- Closes the underside of a drone's motor pod. On four of the six pods it also carries a spray nozzle. Datum: motor axis, x outward along the arm.
- The pod's opening runs from x = -53 to 60, 57 mm wide, and widens to a 79 mm circle about the axis.
- M3 threads, 6 mm deep, wait in the pod at (-43, ±26.5) and (50, ±26.5).
- The nozzle holder has a 36 mm flange on the axis, with two M3 screws at (0, ±14.2) put in from below. Nothing can be reached from inside once the pod is shut.
- A 6 mm hose leaves at (-27, 0).
- A nozzle that brushes the crop gets 20 N, 185 mm below the cover.
- Water gets into the pod and must run out.
- A clamp stands behind x = -62.
- 1,800 a year.

This is a lid with one real load: 20 N x 185 mm = 3.7 N m from the nozzle. About half goes each way from the flange. Through the motor axis some 65 mm of metal is left between the holes, which at 2 mm thickness gives 43 MPa, well within 5052-H32. That alloy also resists fertiliser and is soft enough for clinch nuts, which answer the screws that nobody can reach from inside. They press into two holes of 4.25 mm, +0.08/-0. The shank of an M3 clinch nut measures up to 4.22 mm, so a hole of 4.2 mm could be 0.02 mm too tight.

The outline follows the pod, 84 mm wide at the bulge, and stops at x = -56.5, short of the clamp. The hose gets a 12 mm hole for a rubber grommet. Three 5 mm drains lie at the sides and the nose, clear of the nozzle's flange.

One laser-cut blank serves all six pods. On the two without nozzles the spare holes stay open.

CAD program (FreeCAD, mm):

```python
"""Pod cover."""

import FreeCAD as App
import Part
from FreeCAD import Vector

M3_CLEAR = 3.4
POD_BACK = -57
POD_TIP = 65
POD_HALF = 31
POD_BULGE = 42
CUTTER_R = 5.2
POD_CORNERS = [(-45, POD_HALF, 4), (52, POD_HALF, 4), (POD_TIP, 18, 4)]
COVER_T = 2
COVER_SCREW_X = (-43, 50)
COVER_SCREW_Y = 26.5
COVER_DRAINS, COVER_DRAIN_D, CLINCH_HOLE = [(0, 36), (0, -36), (54, 0)], 5, 4.25  # clinch holes +0.08/-0
HOSE_EXIT, HOSE_GROMMET = (-27, 0), (12, 8, 16, 2)  # the hose leaves the pod here
NOZZLE_PITCH = 28.4


def upright_edges(shape):
    return [e for e in shape.Edges if e.BoundBox.ZLength > COVER_T / 2]


def outline(corners):
    """A plate through clockwise corners (x, y, radius)."""
    points = [Vector(x, y, 0) for x, y, r in corners]
    plate = Part.Face(Part.makePolygon([*points, points[0]])).extrude(Vector(0, 0, COVER_T))
    for radius in sorted({r for x, y, r in corners}):
        middles = [Vector(x, y, COVER_T / 2) for x, y, r in corners if r == radius]
        edges = [e for e in upright_edges(plate)
                 if any(e.CenterOfMass.distanceToPoint(m) < 0.01 for m in middles)]
        plate = plate.makeFillet(radius, edges)
    return plate


def mirrored(half):
    """A clockwise outline from its +y half, listed toward +x."""
    return [*half, *((x, -y, r) for x, y, r in reversed(half))]


def pod_plan(corners):
    """The pod seen from above, with the bulge under the motor."""
    plan = outline(mirrored(corners)).fuse(Part.makeCylinder(POD_BULGE, COVER_T)).removeSplitter()
    edges = [e for e in upright_edges(plan)
             if abs(abs(e.CenterOfMass.y) - POD_HALF) < 0.01 and abs(e.CenterOfMass.x) < 35]
    return plan.makeFillet(CUTTER_R, edges)


def cover_screws():
    return [(x, s * COVER_SCREW_Y) for x in COVER_SCREW_X for s in (1, -1)]


def stem_screws():
    return [(0, s * NOZZLE_PITCH / 2) for s in (1, -1)]


def holes(places, diameter):
    return [Part.makeCylinder(diameter / 2, COVER_T + 2, Vector(x, y, -1)) for x, y in places]


cover = pod_plan([(POD_BACK + 0.5, 19.5, 2), *POD_CORNERS])
cover = cover.cut([
    *holes(cover_screws(), M3_CLEAR),
    *holes(stem_screws(), CLINCH_HOLE),
    *holes(COVER_DRAINS, COVER_DRAIN_D),
    *holes([HOSE_EXIT], HOSE_GROMMET[0]),
])

result = cover
Part.show(result)
```
